Technicians reach a mobile robot's fuses through an opening in its nose, and this part closes it; 200 a year, indoors, with no load but hands. The opening spans 161 mm to either side of the centreline and lies between a steel band's edge, 72 mm above the floor, and a shell's edge at 134 mm; the body's front there is an arc of R1000. It is screwed with M3 into steel 9 mm behind that arc, at 152 mm either side, 88 and 118 mm up. A camera with a 9 mm lens, 8 mm behind the arc, looks out in the middle at 109 mm, and a plug for a 19 mm hole sits 133 mm to the right at 104 mm.

The face curves one way only, so it needs no mould of its own depth: 3 mm ABS sheet is routed flat, as a laser would melt its edge and give off hydrogen cyanide, then bent hot over a form and painted.

The cover is 60 mm high, from 73 to 133 mm, and reaches 160 mm to each side, which leaves a gap of 1 mm all round. Its outer face lies 1.5 mm inside the body's arc. That puts its back 4.5 mm in front of the steel, a gap for plain spacer sleeves on the four screws. Their holes are 3.4 mm. Four screws in reach from the front are all that a technician has to undo.

The camera's window is an open 28 mm hole. The lens sits 6.5 mm behind the outer face, so it sees about 55° to each side before the rim cuts in. The plug's hole is cut to its 19 mm.

The model, in FreeCAD:

```python
"""Front cover. It is screwed on over four spacers; behind it lie the fuses and the drives.

The origin is on the floor under the body's middle; the front looks toward -y, and its arc crosses the centreline at y = -378.
"""

import math
import FreeCAD as App
import Part
from FreeCAD import Vector

LENGTH = 756
END_R = 1000
END_Y = END_R - LENGTH / 2  # centre of the front arc
SHELL_Z = 73
EYE_Z, EYE_D = 109, 28
CAP_X = 133
CAP_Z = 104
CAP_HOLE = 19
BAND_INSET = 9
PANEL_X = 160
PANEL_TOP = 134
PANEL_INSET = 1.5
PANEL_WALL = 3
PANEL_GAP = 1
COVER_SCREWS = [(x, z) for x in (-152, 152) for z in (88, 118)]  # the front comes off for service
CLEARANCE = {3: 3.4, 4: 4.5, 5: 5.5, 6: 6.6, 8: 9}


def drilled(shape, places, d, depth):
    return shape.cut([Part.makeCylinder(d / 2, depth, point, way * -1) for point, way in places])


def on_front(x, z, inset):
    """A place on the front arc that looks outward; x is measured on the outline."""
    way = Vector(x / END_R, -math.sqrt(END_R**2 - x * x) / END_R, 0)
    return Vector(0, END_Y, z) + way * (END_R - inset), way


def cover_screws(inset):
    return [on_front(x, z, inset) for x, z in COVER_SCREWS]


PANEL_IN = PANEL_INSET + PANEL_WALL

outer = [on_front(x, SHELL_Z, PANEL_INSET)[0] for x in (-PANEL_X, 0, PANEL_X)]
inner = [on_front(x, SHELL_Z, PANEL_IN)[0] for x in (PANEL_X, 0, -PANEL_X)]
outline = Part.Wire([
    Part.Arc(*outer).toShape(),
    Part.LineSegment(outer[-1], inner[0]).toShape(),
    Part.Arc(*inner).toShape(),
    Part.LineSegment(inner[-1], outer[0]).toShape(),
])
cover = Part.Face(outline).extrude(Vector(0, 0, PANEL_TOP - PANEL_GAP - SHELL_Z))
cover = drilled(cover, [on_front(0, EYE_Z, 0)], EYE_D, BAND_INSET)
cover = drilled(cover, [on_front(CAP_X, CAP_Z, PANEL_INSET - 1)], CAP_HOLE, BAND_INSET)
cover = drilled(cover, cover_screws(0), CLEARANCE[3], BAND_INSET)

result = cover
Part.show(result)
```
